One of two hinged blades on a drone's rotor that turns anticlockwise, seen from above. Datum: the blade's pivot, parallel to the rotor axis and 16 mm from it; x outward.

- Pivot: a bronze bush, 5 × 8 × 6 mm, pressed in. A PTFE washer 12 mm across lies on each face, 6 mm apart.
- Lift per blade: 7.4 N at 5,300 rpm and 14 N at 7,200 rpm.
- The nearest other rotor's axis is 432 mm away; keep at least 25 mm between tips.
- For packing it swings 80° either way. Two screw heads, 5.5 mm across, stand 17 mm from the pivot, and the other blade's pivot is 32 mm away.
- Blades are matched by weight in pairs.
- Grass and dust will strike the edges.
- 240 a year of this hand.

A twisted shape that must repeat by weight, 240 times a year, justifies a mould. Glass-filled nylon takes the knocks.

The tip is 179 mm from the pivot, a 195 mm rotor radius, which leaves 42 mm between neighbours. The chord peaks at 38 mm, 54 mm out. Pitch falls from 21° to 7°, an advance of about 145 mm per turn over most of the outer half. Thickness runs from 5.2 mm to 1.4. Edges are about 1 mm blunt, so they fill and don't chip easily. The tip sweeps back and droops.

About 15 g centred 83 mm from the rotor axis pulls 700 N at 7,200 rpm. The root is a disc 19 mm across and 6 thick, which leaves 66 mm² beside the bush: 11 MPa on average, more at the bore. It clears the screw heads by nearly 5 mm. Its rim has 1° of draft each way from mid-height, and the bore is reamed 0.03 mm under the bush.

The model, in CadQuery:

```python
"""Blade CCW."""

import math
import cadquery as cq

BUSH_GRIP = 0.03
ROOT_T, ROOT_R, ROOT_BUSH_D = 6, 9.5, 8
LEADING_LAND, TRAILING_LAND = 1.1, 1  # blunt edges
SHANK_CROWN = 2.6  # the shank is thicker than its edges by no more than this
BLADE_ROWS = [
    (1, 8.5, 17, 0, 5.2, 0),
    (9, 7.5, 16, 0, 5, 0),
    (16, 7, 17.5, 10, 4.4, 0),
    (25, 7.5, 23, 19, 3.7, 0),
    (38, 8.5, 32, 21, 3.4, 0),
    (54, 9.5, 38, 18, 3.2, 0),
    (73, 10, 37, 15, 3, 0.5),
    (94, 10, 31, 12, 2.6, 1),
    (116, 9.5, 25, 10, 2.3, 1.5),
    (138, 8.5, 21, 8.5, 2, 2),
    (155, 7, 18, 7.5, 1.7, 2),
    (166, 4.5, 14.5, 7, 1.6, 1.2),
    (174, 0.5, 10, 7, 1.5, -1),
    (179, -4, 5, 7, 1.4, -3.4),
]


def blade_line(row, hand, side):
    """Points from the leading to the trailing edge: side 1 the upper face, -1 the lower, 0 the mean line."""
    _, lead, chord, angle, thick, height = row
    width, camber = chord * math.cos(math.radians(angle)), 0.04 * chord * min(angle / 7, 1)
    points = []
    for share, fullness in ((0, 0), (0.06, 0.52), (0.16, 0.86), (0.32, 1), (0.55, 0.84), (0.8, 0.44), (1, 0)):
        y, land = lead - share * width, max(LEADING_LAND + share * (TRAILING_LAND - LEADING_LAND), thick - SHANK_CROWN)
        mean = height + y * math.tan(math.radians(angle)) + 4 * camber * share * (1 - share)
        points.append((hand * y, mean + side * (land + fullness * (thick - land)) / 2))
    return points


hand = 1
bore = ROOT_BUSH_D - BUSH_GRIP

sections = []
for row in BLADE_ROWS:
    upper, lower = blade_line(row, hand, 1), blade_line(row, hand, -1)
    outline = (
        cq.Workplane("YZ", origin=(row[0], 0, 0))
        .spline(upper)
        .lineTo(*lower[-1])
        .spline(lower[::-1])
        .close()
    )
    sections.append(outline.val())

root = cq.Workplane("XY").circle(ROOT_R).extrude(ROOT_T / 2, both=True, taper=1)
wing = (
    cq.Workplane(obj=cq.Solid.makeLoft(sections))
    .union(root)
    .cut(cq.Workplane("XY").circle(bore / 2).extrude(ROOT_T, both=True))
)

result = wing
```
